A reception robot's lower body is closed from behind by this cover, 100 a year, which must come off for service and meets a front cover on a plane 48 mm behind the base's middle, where the hem is about 481 mm wide. Heights are from the floor: the base ends at 169 mm, and a laser scanner inside needs a slit of about 19 mm above it; the top edge follows a V over a grey waist shell that is glued inside it, from 424 mm in the middle to about 665 at the sides. M4 screws with 7 mm heads pass it, seat in bosses on bars glued to its inside and run on into the frame, 70 mm either side of the middle at 226 mm and 66 mm either side at 346, and a fuse cover of 90 by 100 mm with 14 mm corners sits flush in it, centred 140 mm to the robot's right at 278 mm.

This is a large, gently curved cover that only has to carry itself and the light parts glued inside it, so a 3 mm wall of ABS, vacuum-formed over a single plug, is enough. The plug is about 200 mm deep and, with its ends, has about twice the area that it covers, so the sheet starts at 6 mm. The surface keeps at least 1.5° of draft towards the seam, which lets it off the plug.

The hem ends at 188 mm, leaving the scanner its 19 mm slit above the base. The side edges stop 0.15 mm short of the seam plane, half of a 0.3 mm gap. A five-axis router trims the V, where the waist shell shows, and cuts it square to the skin, so that the wall keeps its 3 mm up to the edge. Cut straight from behind, the V's steep limbs would end in a sharp edge of about 20° at 640 mm, and over the top 15 mm the wall would run out from 3 mm to nothing. A scraper then breaks the V's edges by 0.5 mm, which the program leaves out.

Four 9 mm holes let the 7 mm screw heads through to their bosses, whose glued bars hold the cover. No head bears on the sheet, so the skin isn't squeezed and the cover comes off with a straight driver from behind.

The fuse opening is 91.2 by 101.2 mm, an even gap of 0.6 mm round its cover, with corners to match.

CAD program (build123d, mm):

```python
"""Skirt back."""

import math
from bisect import bisect
from functools import cache
from build123d import *

WALL = 3
SEAM_GAP = 0.3
DRAFT = 1.5
FRONT, BACK = -1, 1
LEFT, RIGHT = 1, -1
SEAM_Y = 48  # front and back shells meet here
BODY = [(170, 244, -251, 252, 2.55, 2.1), (230, 232, -235, 240, 2.55, 2.1), (290, 219, -219, 228, 2.55, 2.1),
        (390, 197, -194, 209, 2.55, 2.1), (490, 178, -167, 191, 2.6, 2.1), (580, 163, -142, 175, 2.7, 2.1),
        (675, 149, -115, 161, 2.8, 2.2), (765, 137, -92, 150, 2.85, 2.3), (845, 126, -75, 143, 2.9, 2.4),
        (910, 120, -63, 139, 2.9, 2.5), (965, 119, -54, 138, 2.95, 2.6), (1010, 123, -47, 138, 3.05, 2.8),
        (1045, 129, -41, 139, 3.15, 3), (1075, 135, -36, 140, 3.2, 3.2), (1105, 141, -30, 140, 3.2, 3.2),
        (1135, 148, -22, 140, 3.1, 3), (1160, 151, -14, 139, 3.05, 2.7), (1180, 150, -5, 136, 3, 2.4),
        (1194, 144, 3, 130, 2.9, 2.2), (1203, 135, 11, 122, 2.7, 2.1), (1208, 120, 17, 114, 2.5, 2.1),
        (1211, 98, 22, 105, 2.4, 2.1), (1214, 72, 27, 95, 2.3, 2.1), (1216, 48, 32, 85, 2.2, 2.1)]
HEM_Z = 188
BAND_LOW = {FRONT: [(0, 424), (36, 431), (69, 453), (93, 486), (111, 522), (126, 557), (137, 591), (145, 626), (150, 660), (154, 700)],
            BACK: [(0, 424), (52, 430), (97, 452), (128, 490), (143, 540), (147, 600), (150, 660), (154, 700)]}
HATCH_GAP = 0.6
FUSE_AT = (-140, 278)
FUSE_WAY = (90, 100, 14)
SOUNDER_Z, SOUNDER_PITCH, SOUNDER_D = 293, 3.5, 1.6
SONAR_Z = 388
SONAR_HOLE = 22
BARS = {"hem front": (FRONT, 226, 90, -205), "hem back": (BACK, 226, 70, 200), "skirt front": (FRONT, 346, 86, -176),
        "skirt back": (BACK, 346, 66, 188), "waist back": (BACK, 732, 40, 130), "chest front": (FRONT, 986, 46, -32),
        "chest back": (BACK, 986, 20, 118), "hatch": (FRONT, 741, 32, -80)}
HEAD_HOLE = 9


def smooth(rows, parts):
    """The rows, with more between them, on smooth curves through the given ones."""
    steps = [math.hypot(b[0] - a[0], max(abs(v - u) for u, v in zip(a[1:5], b[1:5]))) for a, b in zip(rows, rows[1:])]
    rates = [[(v - u) / h for u, v in zip(a, b)] for a, b, h in zip(rows, rows[1:], steps)]
    inner = [[(p * k + q * h) / (h + k) for p, q in zip(a, b)] for a, b, h, k in zip(rates, rates[1:], steps, steps[1:])]
    slopes = [rates[0], *inner, rates[-1]]
    return [tuple((1 + 2 * t) * (1 - t) ** 2 * a + t * (1 - t) ** 2 * h * p + t * t * (3 - 2 * t) * b + t * t * (t - 1) * h * q
                  for a, b, p, q in zip(rows[k], rows[k + 1], slopes[k], slopes[k + 1]))
            for k, h in enumerate(steps) for t in (i / parts for i in range(parts))] + [tuple(rows[-1])]


def row_at(rows, z):
    fine = smooth(rows, 16)
    k = bisect([r[0] for r in fine], z)
    a, b = fine[k - 1], fine[k]
    return tuple(u + (v - u) * (z - a[0]) / (b[0] - a[0]) for u, v in zip(a, b))


def arch(row, side, count=24, past=16):
    """Points round the front or the back of a body section. It has draft, and runs on past the seam."""
    z, half, front, back, n_front, n_back = row
    depth, n = (SEAM_Y - front, n_front) if side == FRONT else (back - SEAM_Y, n_back)
    start, points = -math.atan(past / depth), []
    for k in range(count + 1):
        turn = start + (math.pi - 2 * start) * k / count
        c, s = math.cos(turn), math.sin(turn)
        r = (abs(c) ** n + max(s, 0) ** n) ** (1 / n)
        rise = depth * s / r
        points.append(Vector((half - rise * math.tan(math.radians(DRAFT))) * c / r * side, SEAM_Y + side * rise, z))
    return points


def lofted(grid, grow, closed=True):
    """The solid through a grid of points, grown (or shrunk) square to its surface."""
    wires, last, count = [], len(grid) - 1, len(grid[0])
    for i, row in enumerate(grid):
        below, above, points = grid[max(i - 1, 0)], grid[min(i + 1, last)], []
        for j, p in enumerate(row):
            a, b = ((j - 1) % count, (j + 1) % count) if closed else (max(j - 1, 0), min(j + 1, count - 1))
            up = sum((d.normalized() for d in (p - below[j], above[j] - p) if d.length), Vector())
            points.append(p + (row[b] - row[a]).cross(up).normalized() * grow)
        if i in (0, last):
            points = [Vector(p.X, p.Y, sum(q.Z for q in points) / count) for p in points]
        curve = Edge.make_spline(points, periodic=closed, parameters=list(range(count + closed)))
        wires.append(Wire([curve] if closed else [curve, Edge.make_line(points[-1], points[0])]))
    return Solid.make_loft(wires)


@cache
def body(side, grow=0):
    return lofted([arch(row, side) for row in smooth(BODY, 2)], grow, closed=False)


def on_body(side, x, z):
    """The plane that touches skirt or torso at x, z. Its z points out of the robot, its y upward."""
    def spot(x, z):
        _, half, front, back, n_front, n_back = row_at(BODY, z)
        depth, n = (SEAM_Y - front, n_front) if side == FRONT else (back - SEAM_Y, n_back)
        rise = depth
        for _ in range(5):
            rise = depth * (1 - abs(x / (half - rise * math.tan(math.radians(DRAFT)))) ** n) ** (1 / n)
        return Vector(x, SEAM_Y + side * rise, z)
    across = spot(x - side, z) - spot(x + side, z)
    return Plane(spot(x, z), x_dir=across, z_dir=across.cross(spot(x, z + 1) - spot(x, z - 1)))


def slab(x=(-400, 400), y=(-400, 400), z=(0, 1600)):
    """All that lies between these limits."""
    (x0, x1), (y0, y1), (z0, z1) = sorted(x), sorted(y), sorted(z)
    return Solid.make_box(x1 - x0, y1 - y0, z1 - z0, Plane((x0, y0, z0)))


SEAM = Plane.XZ.offset(-SEAM_Y)  # sketches on it have the robot's x and z


def above(points, shift=0):
    """The room above a V that is given from its middle outward."""
    limb = [(x - shift * x / points[-1][0], z + shift) for x, z in points]
    with BuildSketch(SEAM) as outline:
        with BuildLine():
            Spline(*[(-x, z) for x, z in limb[:0:-1]], *limb)
            (x, z), top = limb[-1], 1300
            Polyline((x, z), (x + 50, z), (x + 50, top), (-x - 50, top), (-x - 50, z), (-x, z))
        make_face()
    return outline.sketch


def blade(side, points, count=96):
    """A face through the skin along a V, square to the skin. On the outside it follows the line that above() gives."""
    curve, = above(points).edges().filter_by(GeomType.BSPLINE)
    limb = [(abs(p.X), p.Z) for p in curve.positions([0.5 + k / 800 for k in range(401)])]

    def height(p):
        """How far a point of the skin lies above the V."""
        k = min(max(bisect(limb, (abs(p.X),)), 1), len(limb) - 1)
        (a, low), (b, high) = limb[k - 1], limb[k]
        return p.Z - low - (high - low) * (abs(p.X) - a) / (b - a)

    rows, line = [arch(row_at(BODY, z), side, count) for z in range(400, 700, 2)], []
    for k in range(1, count):
        i = next(i for i, row in enumerate(rows) if height(row[k]) > 0)
        p, q = rows[i - 1][k], rows[i][k]
        out = (rows[i][k + 1] - rows[i][k - 1]).cross(q - p).normalized()
        line.append((p + (q - p) * (height(p) / (height(p) - height(q))), out))
    # It reaches 60 inward, since the skin above the V leans in
    return Face.make_surface_from_curves(*[Edge.make_spline([p + out * reach for p, out in line], parameters=list(range(len(line)))) for reach in (WALL, -60)])


def hexagon_holes():
    return [(SOUNDER_PITCH * math.sqrt(3) / 2 * i, SOUNDER_Z + SOUNDER_PITCH * (j + i / 2)) for i in range(-4, 5) for j in range(-4, 5) if abs(i + j) < 5]


def screw_ways(side, *bars):
    """Where the screws of these bars pass a back shell: x, z."""
    return [(hand * BARS[bar][2], BARS[bar][1]) for bar in bars if side == BACK for hand in (LEFT, RIGHT)]


def fuse_way(grow=0):
    with BuildSketch(SEAM) as outline:
        with Locations(FUSE_AT):
            RectangleRounded(FUSE_WAY[0] + 2 * grow, FUSE_WAY[1] + 2 * grow, FUSE_WAY[2] + grow)
    return outline.sketch


def side_room(side, low, high):
    """The room of a front or back shell between these heights."""
    return slab(y=(SEAM_Y + side * SEAM_GAP / 2, 400 * side), z=(low, high))


side = BACK

with BuildPart() as part:
    add(body(side) & side_room(side, HEM_Z, 750))
    add(body(side, -WALL), mode=Mode.SUBTRACT)
    extrude(blade(side, BAND_LOW[side]), 400, dir=(0, 0, 1), mode=Mode.SUBTRACT)  # its edges are broken by 0.5 after trimming
    with BuildSketch(SEAM) as holes:
        if side == FRONT:
            with Locations(hexagon_holes()):
                Circle(SOUNDER_D / 2)
        else:
            with Locations(screw_ways(side, "hem back", "skirt back")):
                Circle(HEAD_HOLE / 2)
    extrude(holes.sketch, 400, both=True, mode=Mode.SUBTRACT)
    if side == FRONT:
        with Locations(on_body(side, 0, SONAR_Z)):
            Cylinder(SONAR_HOLE / 2, 20, mode=Mode.SUBTRACT)
    else:
        extrude(fuse_way(HATCH_GAP), -400, mode=Mode.SUBTRACT)

result = part.part
```
